On the back of each arm, a toy robot has a gun that a child can flip up. Measure from the pivot, and in depth from the arm's back plate.

- Pivot: a 4 mm post, 3.6 high, on a 7 mm shoulder 0.2 high. A screw with a 6 mm washer head closes it.
- Upright stop: a block 6 to 9.5 from the pivot toward the muzzle; the gun's flank meets it 7 from the axis. The gun then leans 10 degrees past upright.
- Forward stop: a block 4.4 from the axis, met after a 90 degree swing.
- As the robot folds into a car, the gun drops forward, and its muzzle lands on a flat plastic ledge and has to slide along it, and up the 0.8 mm bevel on the side edge of the foot plate, until the gun lies flat.
- Moved by hand and by its own weight, so it must swing freely.
- No sharp points, for children from three.
- 200,000 a year.

The muzzle decides the shape. It is 2.6 mm across, ends 37 mm from the pivot and is rounded by 1.1 mm, so it skids on the ledge where a square end would dig in. It is also blunt for a child.

To swing under its own weight the gun must be loose. The bore is 4.25 mm on a 4 mm post, and the 3.1 mm thick hub has 0.3 mm of play between shoulder and screw. A raised ring, 6.3 mm inside, surrounds the screw's head.

The receiver's flank lies 7 mm from the axis and the hub's underside 4.4 mm, where the two stops meet them. Two barrels, 3.6 and 3 mm thick, make it look like a gun. The receiver is hollowed from behind, which leaves a front wall of about 1.7 mm without sink marks. ABS is tough enough for the flipping.

The model, in CadQuery:

```python
"""Left gun."""

import math
import cadquery as cq

DRAFT = 1
GUN_PIVOT = (-21, 23.8)
GUN_X = (26.9, 30.9)
BARREL_X = GUN_X[0] + 0.9


def inset(points, by):
    """A polygon's points with every side moved inward."""
    turn = math.copysign(1, sum(a[0] * b[1] - b[0] * a[1] for a, b in zip(points, [*points[1:], points[0]])))
    moved = []
    for a, b, c in zip([points[-1], *points], points, [*points[1:], points[0]]):
        one, two = math.radians(bearing(a, b) + 90 * turn), math.radians(bearing(b, c) + 90 * turn)
        reach = by / (1 + math.cos(two - one))
        moved.append((b[0] + reach * (math.cos(one) + math.cos(two)), b[1] + reach * (math.sin(one) + math.sin(two))))
    return moved


def level(x):
    return cq.Workplane("YZ", origin=(x, 0, 0))


def relief(points, start, end, bevel):
    """A raised panel whose top is smaller by the bevel all round."""
    return (
        level(start)
        .polyline(points).close()
        .workplane(offset=end - start)
        .polyline(inset(points, bevel)).close()
        .loft(ruled=True, combine=False)
    )


def bearing(a, b):
    return math.degrees(math.atan2(b[1] - a[1], b[0] - a[0]))


def make_left_gun():
    """Upright it leans on its stop. It falls forward when the body tips, and the ledge and the foot plate fold it back.

    Drawn as it lies in the car: the pivot's axis runs along x at y = -21, z = 23.8, the muzzle points to -y, and the arm's back plate is at x = 31.2.
    """
    out, back = GUN_X

    def at(points):
        return [(GUN_PIVOT[0] - along, GUN_PIVOT[1] + up) for along, up in points]

    gun = (
        level(out + 0.9)
        .polyline(at([(0, -4.4), (6, -4.4), (8, -2.6), (21, -2.6), (22, 4.6), (17, 7), (6, 7), (0, 4)])).close()
        .extrude(back - out - 0.9)
    )
    gun = gun.union(level(out + 0.9).moveTo(*GUN_PIVOT).circle(8.2 / 2).extrude(back - out - 0.9))
    gun = gun.union(relief(at([(5, -3.4), (8, -2), (20.4, -2), (21, 4), (16.6, 6.3), (6.4, 6.3)]), out + 0.9, out - 0.3, 0.9))
    for along in (9.5, 13, 16.5):
        gun = gun.union(relief(at([(along - 1.1, 0), (along + 1.1, 0), (along + 1.1, 4.6), (along - 1.1, 4.6)]), out - 0.3, out - 1, 0.4))
    for up, start, end, width, nose in ((-0.6, 19.8, 33, 3.6, 0.45), (2.4, 19.8, 30.5, 3, 0), (-0.6, 32, 37, 2.6, 1.1)):  # barrels, and the muzzle, rounded to skid
        barrel = (
            cq.Workplane("XZ", origin=(BARREL_X, GUN_PIVOT[0] - start, GUN_PIVOT[1] + up))
            .circle(width / 2)
            .extrude(end - start)
        )
        if nose:
            barrel = barrel.faces("<Y").edges().fillet(nose)
        gun = gun.union(barrel)
    gun = gun.union(level(out - 0.9).moveTo(*GUN_PIVOT).circle(8.2 / 2).circle(6.3 / 2).extrude(1.8))
    pocket = (
        level(back)
        .polyline(at([(6.5, -1.2), (19.4, -1.2), (19.8, 3.6), (16.4, 5.4), (6.5, 5.4)])).close()
        .extrude(out + 1.4 - back, taper=DRAFT)
    )
    gun = gun.cut(pocket)
    return gun.cut(level(out - 1).moveTo(*GUN_PIVOT).circle(4.25 / 2).extrude(back - out + 1))


result = make_left_gun()
```
